- Ties two legs of a cargo drone together at the height of its battery tray.
- Datum: midway between the legs, whose axes are 300 mm apart.
- A metal corner piece is clamped on each leg. It offers a round seat of 16.2 mm bore, from 106 mm to 132 mm out from the middle, with a flat floor.
- One vertical M4 bolt passes through each seat, 117 mm from the middle.
- The tray's underside lies 17 mm above the seats' axis.
- A hard landing pulls the corners apart with about 600 N.
- Outdoors, with showers and mud.
- 200 are needed each year.

A straight tie between two round seats calls for a plain tube. It is sawn from 6061-T6 stock, cross-drilled and anodised, with no other shaping.

The tube is 16 mm outside with a 1.5 mm wall. Its 264 mm length runs from one seat's floor to the other, so it sets the distance between the corners during assembly. Each end sits 26 mm deep, which also lets it resist bending when a leg is pushed sideways.

A 4.3 mm hole goes through both walls, 15 mm from each end, for the M4 bolt. That is the weakest section: 55 mm² is left, and 600 N makes 11 MPa there. The bolt bears on two 1.5 mm walls, at 600 / (2 x 1.5 x 4) = 50 MPa. Both are low for this alloy. Both holes lie in one plane, so they are drilled in one jig.

The model, in OpenSCAD:

```openscad
// Cage brace. x = 0 is one end of the tube, so the middle between the legs is at x = 132; y is vertical on the drone.

$fn = 96;

LEG_Y = 150;
LEG_HOLE = 4.3;
BRACE_D = 16;
BRACE_WALL = 1.5;
BRACE_FROM = 18;
BRACE_BOLT = 33;

eps = 0.1;

// A sawn tube along x, with cross holes along y.
module tube(d, wall, length, holes = [], hole_d = 0) {
    difference() {
        rotate([90, 0, 90])
            linear_extrude(length)
                difference() {
                    circle(d = d);
                    circle(d = d - 2 * wall);
                }
        for (x = holes)
            translate([x, 0, 0])
                rotate([90, 0, 0])
                    cylinder(d = hole_d, h = d + 2 * eps, center = true);
    }
}

module brace(half_span) {
    length = 2 * (half_span - BRACE_FROM);
    tube(BRACE_D, BRACE_WALL, length,
         [BRACE_BOLT - BRACE_FROM, length - BRACE_BOLT + BRACE_FROM], LEG_HOLE);
}

brace(LEG_Y);
```
